This part covers the underside of a benchtop laboratory centrifuge and keeps it in place. Positions are from the rotor's axis, x to the right and y to the back.

- The base's flat underside is an egg about (0, -5): 79 mm to each side, 97.5 mm to the front, 81.5 mm to the rear, cut flat at y = 65.5. Its side rises 4.5 mm, leaning out 0.5 mm, to a housing that overhangs it by 1.5 mm.
- Four screws enter 6.7 mm openings at (±53, -61) and (±53, 43) after this part is fitted.
- Provide places for a rating plate, 50 × 26 mm at (0, 31.5), and a serial number, 42 × 12 mm at (0, -60).
- The machine weighs 6.1 N. Its button is pushed backward with about 4.4 N, its lid down with about 6.4 N at y = -88.
- Expect spills, detergent and 70% ethanol.
- Raise the base 10 mm at most.
- Quantity: 20,000 a year.

The machine is light, so grip decides the material. Pressing the button takes a friction of 4.4 / 6.1 = 0.72. Rubber on a dry bench gives about 0.8, which holds 4.9 N. On a wet bench it may still slide, and that needs a test.

I choose natural rubber, compression moulded in one piece. A 1.5 mm sheet covers the base, and a band of about the same thickness rises round its side, which locates the sole for gluing and fills the housing's overhang flush.

The sheet stands on 31 studs, 6.3 mm across and 3 mm high, and three ringed feet of 11.5 mm. Liquid can escape between them instead of lying as a film under a flat sheet. They taper by 3 degrees to leave the mould. The front foot is centred at y = -93, ahead of the push on the lid at -88, so that push can't tip the machine.

Four 7 mm holes leave the screws within reach. The rating plate and serial number get recesses 0.4 mm deep.

CAD program (CadQuery, mm):

```python
"""Sole."""

from math import cos, radians, sin, tan
import cadquery as cq

half_w, nose, tail, mid_y, back_y, seam_z = 81, 99.5, 83.5, -5, 67.5, 9
stud_h = 3
stud_d = 6.3
foot_d = 11.5
sole_t = 1.5
base_z = stud_h + sole_t
front_screws, rear_screws = ([(x, y) for x in (-53, 53)] for y in (-61, 43))
case_screws = front_screws + rear_screws
half_studs = [(12, 57.5), (23.5, 57.5), (36, 57.5), (45.5, 51), (58.5, 36), (69, 12), (70, 0), (70, -12), (68, -25),
              (64.5, -37), (59.5, -49.5), (48, -68), (38, -78), (26.5, -86), (13, -91.5)]
studs = [(0, 57.5), *((s * x, y) for x, y in half_studs for s in (-1, 1))]
feet = [(-65, 25), (65, 25), (0, -93)]


def post(points, d, z0, z1, taper=3):
    """Drafted bosses or core pins: d across at z0, wider toward z1."""
    h = abs(z1 - z0)
    cone = cq.Solid.makeCone(d / 2, d / 2 + h * tan(radians(taper)), h, cq.Vector(0, 0, z0), cq.Vector(0, 0, z1 - z0))
    return cq.Workplane("XY").pushPoints(points).eachpoint(lambda loc: cone.moved(loc))


def egg(z, inset):
    """The shell's outline at the seam, drawn in by inset."""
    a, front, rear = half_w - inset, nose - inset, tail - inset
    turns = [radians(t) for t in range(0, 360, 15)]
    points = [cq.Vector(a * sin(t), mid_y + (rear if cos(t) > 0 else front) * cos(t), z) for t in turns]
    edge = cq.Edge.makeSpline(points, periodic=True, parameters=list(range(len(points) + 1)))
    return cq.Wire.assembleEdges([edge])


def tier(z0, z1, inset, flare):
    """The egg from z0 to z1, wider at z1 by flare and cut off flat at the back."""
    body = cq.Solid.makeLoft([egg(z0, inset), egg(z1, inset - flare)], True)
    ya, yb = back_y - inset, back_y - inset + flare
    keep = (
        cq.Workplane("YZ")
        .polyline([(-2 * nose, z0), (ya, z0), (yb, z1), (-2 * nose, z1)])
        .close()
        .extrude(2 * half_w, both=True)
    )
    return cq.Workplane(obj=body).intersect(keep)


def tray():
    """The base's outside below the seam."""
    return tier(base_z, seam_z, sole_t + 0.5, flare=0.5)


def make_sole():
    sole = tier(stud_h, seam_z, 0.6, flare=0.6).faces("<Z").edges().fillet(1.5)
    sole = sole.cut(tray())

    # feet, each with a ring-shaped recess around a stud
    sole = sole.union(post(feet, foot_d, 0, stud_h + 0.5))
    sole = sole.cut(post(feet, 8.5, stud_h - 1, 0))
    sole = sole.union(post(studs + feet, stud_d, 0, stud_h + 0.5))

    sole = sole.cut(cq.Workplane("XY").pushPoints(case_screws).circle(7 / 2).extrude(seam_z))

    # for the rating plate and the serial number
    sole = sole.cut(cq.Workplane("XY").center(0, 31.5).rect(50, 26).extrude(stud_h + 0.4))
    sole = sole.cut(cq.Workplane("XY").center(0, -60).rect(42, 12).extrude(stud_h + 0.4))
    return sole


result = make_sole()
```
